Design the pressure body of a DN150 butterfly valve, 6,000 a year, cheaply. Heights are from the pipe's axis.

It is clamped in a 56 mm gap between flanges with eight M20 bolts on a 240 mm circle or twelve 3/4 inch on 260 mm, and hangs on the upper bolts. Pressure is 10 bar, 15 in test.

A bonded rubber liner with a 145 mm bore needs 6 to 7 mm of thickness at the seat and wraps both faces out to 201 mm, 3 mm deep.

Above: a 20 mm bush at 80 to 100; an 18 mm shaft, 20 mm from 106 up, with an O-ring at 114; an M6 retaining screw at 147; a 23 mm bush at 153.5 to 173.5. The top face, at 177, is ISO 5211 F05 (four M6 on 50 mm, 35 mm spigot) and also carries a plate on two M6 screws and nuts.

Below: a 20 mm shaft with a 21.7 mm head from -130 to -114, an O-ring at -98 and a 6 mm cross pin at -120.

Grey iron, sand cast, is the cheap answer, and it is ample: the ring's average hoop stress at 15 bar stays under 12 MPa. The mould parts in the plane of the two 10 mm webs, so everything drafts 1.5 degrees away from it.

The 214 mm ring clears M20 bolts by 3 mm. Each web has a lobed hole, 24 mm merged with 22 mm, that takes an upper bolt of either pattern.

Ring faces are turned to 56 mm, each with a 201 by 3 mm recess for the rubber. The wall under the liner stays as cast, since rubber fills whatever shape it has.

The lower shaft's bore and the inner bush's seat are both 20 mm, so one reamer passes through both from below and keeps them in line. The bush stops against an 18.5 mm land.

Round both cross holes the bore opens to 22 mm and narrows in a 60 degree cone, so O-rings pass the holes without being cut. Flat seats under the top flange take the plate's nuts.

The model, in CadQuery:

```python
"""Body."""

from math import atan2, cos, hypot, pi, radians, sin, sqrt, tan
import cadquery as cq

DRAFT, STOCK = 1.5, 2.5  # of the castings
ROOT_R, COVE_R, EDGE_R = 3, 2, 1.5
RING_D, FACE_TO_FACE = 214, 56  # EN 558 series 20
RECESS_D, RING_CHAMFER = 201, 0.5
RECESS_DEPTH, IRON_BORE, IRON_BAND = 3, 158, 29
NECK_D, NECK_FLATS, NECK_BLEND = 37, 34, 4
BOSS_D, BOSS_FLATS, BOSS_Z, BOSS_R = 42, 39, -130, 8
PIN_D, PIN_Z, PIN_SINK = 6, -120, 7.5
FLANGE_D, FLANGE_Z, FLANGE_TOP, INDEX_W = 66, 170, 177, 2.5
FLANGE_PCD, FLANGE_HOLES, FLANGE_HOLE, HOLE_ANGLE = 50, 4, 6.4, 45  # ISO 5211 F05, holes to ISO 273 fine
REGISTER_D, REGISTER_DEPTH = 35, 3  # takes an F05 drive's spigot
WEB_T, WEB_W, WEB_TOP_W, WEB_KNEE_Z, WEB_KNEE_R = 10, 141, 62, 120, 25
LOBE_BLEND, LOBES = 4, [(240, 8, 24), (260, 12, 22)]  # bolt circle, bolts and hole: EN 1092 PN10, BS 10 table F
NUT_SEAT_Z, NUT_SEAT_D, NUT_SEAT_W, NUT_PLAY = 171, 40, 6, 0.2  # a flat seat for each nut, with a low ledge beside it
KEEPER_Z, PAD_D, PAD_Y = 147, 13, 20  # pad for the retaining screw
SEAL_BORE, SEAL_Z = 20.2, 104  # clear of the shaft
LAND_D, SEAT_SINK = 18.5, 2  # the inner bush's shoulder, and its lead-in from the waterway
RELIEF_D, RELIEF_L, FUNNEL = 22, 6, 60  # the O-rings pass clear of the cross holes into a cone of this angle
BAND, MOUTH_D = 33, 168
PROUD = 1  # of the rubber, for the pipe flanges to squeeze
SPIGOT_Z = 80
RIM_SQUEEZE = 0.6
BAND_SHRINK = 0.35
DISC_D = 146.5
SHAFT_D = 20
CORE_D = 19.5
TOP_SEAT_D = 23
BUSH_L = 20
SUNK = 0.5
SCREWS = 2
M6 = 6
M6_HEAD = 10
FACE = FACE_TO_FACE / 2
LEAN = tan(radians(DRAFT))
BORE = DISC_D - 2 * (RIM_SQUEEZE + BAND_SHRINK)
BEVEL = (MOUTH_D - BORE) / (FACE_TO_FACE + 2 * PROUD - BAND)
SEAT_L, BUTT_L = BUSH_L + SUNK, PIN_Z - BOSS_Z + RELIEF_L
NUT_SEAT_R = (FLANGE_PCD - M6_HEAD + NUT_SEAT_D) / 2 - NUT_PLAY


def about_bore(half):
    """A solid of revolution about the pipe's axis, alike on both sides, from (radius, y) points."""
    end = half[-1][1]
    other = [(r, -y) for r, y in reversed(half[1:])]
    return (
        cq.Workplane("XY")
        .polyline([(0, -end), *other, *half, (0, end)])
        .close()
        .revolve(360, (0, 0, 0), (0, 1, 0))
    )


def drafted_round(d, flats, z0, z1):
    """An upright round with two flats, whose ends lean away from the parting plane."""
    rod = cq.Workplane("XY").cylinder(2 * RING_D, d / 2).rotate((0, 0, 0), (0, 0, 1), 90)
    return (
        cq.Workplane("XZ", origin=(0, 0, (z0 + z1) / 2))
        .rect(2 * d, z1 - z0 + flats * LEAN)
        .extrude(flats / 2, both=True, taper=DRAFT)
        .intersect(rod)
    )


def drilled(d, depth, angle=118):
    """A hole down from the origin that ends in a cone."""
    return (
        cq.Workplane("XZ")
        .polyline([(0, 0), (0, -depth - d / 2 / tan(radians(angle / 2))), (d / 2, -depth), (d / 2, 0)])
        .close()
        .revolve(360, (0, 0, 0), (0, 1, 0))
    )


def seat_mouth():
    """The inner bush's lead-in, which the rubber then fills."""
    r = SHAFT_D / 2
    return (
        cq.Workplane("XZ", origin=(0, 0, SPIGOT_Z))
        .polyline([(0, 0), (0, -SEAT_SINK), (r + SEAT_SINK, -SEAT_SINK), (r, 0)])
        .close()
        .revolve(360, (0, 0, 0), (0, 1, 0))
    )


def cast_bore():
    """The wall under the liner stays as cast: a drafted band between two bevels."""
    band_r, end = (IRON_BORE + IRON_BAND * LEAN) / 2, FACE + STOCK
    return about_bore([(IRON_BORE / 2, 0), (band_r, IRON_BAND / 2), (band_r + (end - IRON_BAND / 2) * BEVEL, end)])


def lobed_hole():
    """Two overlapping bolt holes with their waist blended."""
    (a, ra), (b, rb) = [
        (cq.Vector(circle / 2 * sin(pi / bolts), circle / 2 * cos(pi / bolts)), hole / 2)
        for circle, bolts, hole in LOBES
    ]
    d, u = (b - a).Length, (b - a).normalized()
    v = cq.Vector(-u.y, u.x)
    # Centres of the blends, then where they touch each hole
    along = (d**2 + (ra + LOBE_BLEND) ** 2 - (rb + LOBE_BLEND) ** 2) / (2 * d)
    across = sqrt((ra + LOBE_BLEND) ** 2 - along**2)
    centres = [a + u * along + v * across, a + u * along - v * across]
    a0, a1 = [a + (c - a).normalized() * ra for c in centres]
    b0, b1 = [b + (c - b).normalized() * rb for c in centres]
    return (
        cq.Workplane("XZ")
        .moveTo(a0.x, a0.y)
        .threePointArc(a - u * ra, a1)
        .tangentArcPoint(b1, relative=False)
        .threePointArc(b + u * rb, b0)
        .tangentArcPoint(a0, relative=False)
        .close()
        .extrude(WEB_T, both=True, taper=-DRAFT)
    )


def both_ends(edge, test):
    """Whether both ends of an edge pass a test."""
    return test(edge.startPoint()) and test(edge.endPoint())


def body_casting():
    flat_x = sqrt(BOSS_D**2 - BOSS_FLATS**2) / 2
    boss = (
        cq.Workplane("XY", origin=(0, 0, BOSS_Z - STOCK - 1))
        .moveTo(flat_x, -BOSS_FLATS / 2)
        .threePointArc((BOSS_D / 2, 0), (flat_x, BOSS_FLATS / 2))
        .lineTo(-flat_x, BOSS_FLATS / 2)
        .threePointArc((-BOSS_D / 2, 0), (-flat_x, -BOSS_FLATS / 2))
        .close()
        .extrude(RING_D)
        .faces("<Z")
        .edges()
        .fillet(BOSS_R)
        .intersect(drafted_round(RING_D, BOSS_D, BOSS_Z - STOCK, 1))
    )

    # Webs, neck, bottom boss and ring
    turn = atan2((WEB_W - WEB_TOP_W) / 2, FLANGE_Z - WEB_KNEE_Z)
    knee_l = WEB_KNEE_R * tan(turn / 2)
    knee_x, knee_z = WEB_W / 2 - knee_l * sin(turn), WEB_KNEE_Z + knee_l * cos(turn)
    casting = (
        cq.Workplane("XZ")
        .moveTo(-WEB_W / 2, 0)
        .lineTo(WEB_W / 2, 0)
        .lineTo(WEB_W / 2, WEB_KNEE_Z - knee_l)
        .tangentArcPoint((knee_x, knee_z), relative=False)
        .lineTo(WEB_TOP_W / 2, FLANGE_Z)
        .lineTo(-WEB_TOP_W / 2, FLANGE_Z)
        .lineTo(-knee_x, knee_z)
        .tangentArcPoint((-WEB_W / 2, WEB_KNEE_Z - knee_l), relative=False)
        .close()
        .extrude(WEB_T / 2, both=True, taper=DRAFT)
        .faces("|Y")
        .edges()
        .filter(lambda e: 1 < e.Center().z < FLANGE_Z - 1)
        .fillet(EDGE_R)
    )
    casting = (
        casting.union(drafted_round(NECK_D, NECK_FLATS, BORE / 2, NUT_SEAT_Z))
        .edges("|Z")
        .filter(lambda e: abs(e.Center().x) < NECK_D / 2 and abs(e.Center().y) < WEB_T)
        .fillet(NECK_BLEND)
        .union(boss)
    )
    edge_r = RING_D / 2 - FACE * LEAN
    ring = about_bore([(RING_D / 2, 0), (edge_r, FACE - RING_CHAMFER), (edge_r - RING_CHAMFER - STOCK, FACE + STOCK)])

    def on_rim(p):
        return abs(hypot(p.x, p.z) + abs(p.y) * LEAN - RING_D / 2) < 0.05

    casting = (
        casting.union(ring)
        .edges()
        .filter(lambda e: abs(e.Center().z) > BORE / 2 and both_ends(e, on_rim))
        .fillet(ROOT_R)
    )

    # The top flange is blended in, trimmed to its rim and given an index groove
    spare = 20

    def under_flange(p):
        return p.z > FLANGE_Z - 2 and hypot(p.x, p.y) < FLANGE_D / 2

    casting = (
        casting.union(drafted_round(FLANGE_D + spare, FLANGE_D + spare + 4, FLANGE_Z, FLANGE_TOP + STOCK))
        .edges()
        .filter(lambda e: both_ends(e, under_flange))
        .fillet(COVE_R)
    )
    rim_r, rim_z = FLANGE_D / 2, FLANGE_Z - COVE_R
    trim = (
        cq.Workplane("YZ")
        .polyline(
            [
                (rim_r, rim_z),
                (rim_r + spare, rim_z - 0.75 * spare),
                (rim_r + spare, rim_z + spare),
                (rim_r, rim_z + spare),
            ]
        )
        .close()
        .revolve(360, (0, 0, 0), (0, 1, 0))
    )
    index = cq.Workplane("XY", origin=(0, -FLANGE_D / 2, FLANGE_TOP)).cylinder(FLANGE_D, INDEX_W / 2)
    casting = casting.cut(trim).cut(index)

    # Pad for the retaining screw
    pad = cq.Workplane("XZ", origin=(0, PAD_Y, KEEPER_Z)).circle(PAD_D / 2).extrude(PAD_Y / 2, taper=-DRAFT)
    casting = casting.union(pad)

    # Lobed holes for the pipe flanges' upper bolts
    lobe = lobed_hole()

    def at_lobe(p):
        return NECK_D / 2 + NECK_BLEND < abs(p.x) < WEB_TOP_W and 0 < p.z < KEEPER_Z

    casting = (
        casting.cut(lobe)
        .cut(lobe.mirror("YZ"))
        .edges()
        .filter(lambda e: abs(e.Center().y) > WEB_T / 2 - 0.1 and both_ends(e, at_lobe))
        .fillet(EDGE_R)
    )
    return casting.cut(cast_bore())


# Turned faces, each with a recess for the liner
turned = (
    cq.Workplane("XY")
    .polyline(
        [
            (0, FACE - RECESS_DEPTH),
            (RECESS_D / 2, FACE - RECESS_DEPTH),
            (RECESS_D / 2, FACE),
            (RING_D / 2, FACE),
            (RING_D / 2, FACE + 2 * STOCK),
            (0, FACE + 2 * STOCK),
        ]
    )
    .close()
    .revolve(360, (0, 0, 0), (0, 1, 0))
)
body = body_casting().cut(turned).cut(turned.mirror("XZ"))

# Milled ends; the boss and the inner bush's seat are reamed in one pass
top = cq.Workplane("XY", origin=(0, 0, FLANGE_TOP))
bottom = cq.Workplane("XY", origin=(0, 0, BOSS_Z))
body = (
    body.intersect(bottom.box(2 * RING_D, 2 * RING_D, FLANGE_TOP - BOSS_Z, centered=(True, True, False)))
    .copyWorkplane(top)
    .hole(LAND_D)
    .cut(
        cq.Workplane("XY", origin=(0, 0, BOSS_Z))
        .circle(SHAFT_D / 2)
        .extrude(SPIGOT_Z + BUSH_L - BOSS_Z)
    )
    .cut(drilled(RELIEF_D, BUTT_L, FUNNEL).rotate((0, 0, 0), (1, 0, 0), 180).translate((0, 0, BOSS_Z)))
    .cut(seat_mouth())
    .cut(drilled(CORE_D, FLANGE_TOP - SEAL_Z + 0.5).translate((0, 0, FLANGE_TOP)))
    .copyWorkplane(top)
    .hole(SEAL_BORE, FLANGE_TOP - SEAL_Z)
    .cut(drilled(RELIEF_D, FLANGE_TOP - KEEPER_Z + RELIEF_L, FUNNEL).translate((0, 0, FLANGE_TOP)))
    .copyWorkplane(top)
    .cboreHole(TOP_SEAT_D, REGISTER_D, REGISTER_DEPTH, REGISTER_DEPTH + SEAT_L)
)

# The flange's holes, and seats for the plate's nuts
nut_seats = (
    cq.Workplane("XY", origin=(0, 0, NUT_SEAT_Z))
    .polarArray(NUT_SEAT_R, -HOLE_ANGLE, 360, SCREWS)
    .slot2D(M6 + NUT_SEAT_D, NUT_SEAT_D, 90)
    .extrude(-NUT_SEAT_W)
)
body = (
    body.copyWorkplane(top)
    .polarArray(FLANGE_PCD / 2, HOLE_ANGLE, 360, FLANGE_HOLES)
    .hole(FLANGE_HOLE, FLANGE_TOP - FLANGE_Z + COVE_R)
    .cut(nut_seats)
)

# Cross holes for the spring pin and, at the back, the retaining screw
body = (
    body.copyWorkplane(cq.Workplane("XZ", origin=(0, -BOSS_FLATS / 2, PIN_Z)))
    .cskHole(PIN_D, PIN_SINK, 90)
    .cut(cq.Workplane("XZ", origin=(0, PAD_Y, KEEPER_Z)).circle(M6 / 2).extrude(PAD_Y))
)

result = body
```
